- Carries torque from a gear motor to a belt pulley at one edge of a sliding door. An equal shaft drives the other edge, and both must stay in step.
- Distances along the axis, from the end of the motor's 8 mm shaft.
- Coupling: 8.03 bore, ends at 12.5, M4 set screw at 6.5.
- Ball bearing: 8 bore, from 132.5 to 137.5, glued on.
- Pulley: 8.03 bore, from 138.8 to 156.5, M4 set screw at 152.5, in line with the coupling's.
- Up to 0.7 N m, both ways, at 60 rpm.
- The belt pulls sideways at 143.5 with up to 150 N.
- The bearing already sits in its plate: the shaft is pushed inward through it into the coupling, and the pulley follows from outside.
- Dry, indoors. Four per robot, 12,000 a year.

Every bore is 8 mm, so a plain bar without shoulders does the job: it slides through the bearing into the coupling, and the pulley goes on after it. I grind it to 7.98 mm, which leaves 0.02 mm for the glue in the bearing. Stainless steel needs no plating that would upset this fit, and grade 303 turns easily.

The length is 155 mm: it starts 1.5 mm clear of the motor's shaft and ends flush with the pulley. Each end has a 10 mm flat, 3 mm from the axis and on the same side, so the set screws bite without raising a burr in the bores.

The belt pulls 8.5 mm outside the bearing's middle: 150 × 8.5 / 50 = 26 MPa in bending. The full 0.7 N m twists the shaft by about 0.2°, or 0.04 mm at a 13 mm pulley radius, so the shaft itself hardly lets the door's edges get out of step. The ends are chamfered 0.5 mm.

The part in FreeCAD (millimetres):

```python
"""Half shaft; z = 0 is its end in the coupling, 1.5 mm from the end of the motor's shaft."""

import FreeCAD as App
import Part
from FreeCAD import Vector

SHAFT_D = 8
SHAFT_FLAT = 3
SHAFT_FLAT_L = 10
SHAFT_L = 155
JOURNAL_D = 7.98

shaft = Part.makeCylinder(JOURNAL_D / 2, SHAFT_L)
shaft = shaft.makeChamfer(0.5, [e for e in shaft.Edges if isinstance(e.Curve, Part.Circle)])
for z in (0, SHAFT_L - SHAFT_FLAT_L):  # flats for the set screws
    shaft = shaft.cut(Part.makeBox(SHAFT_D, SHAFT_D, SHAFT_FLAT_L, Vector(SHAFT_FLAT, -SHAFT_D / 2, z)))

result = shaft
Part.show(result)
```
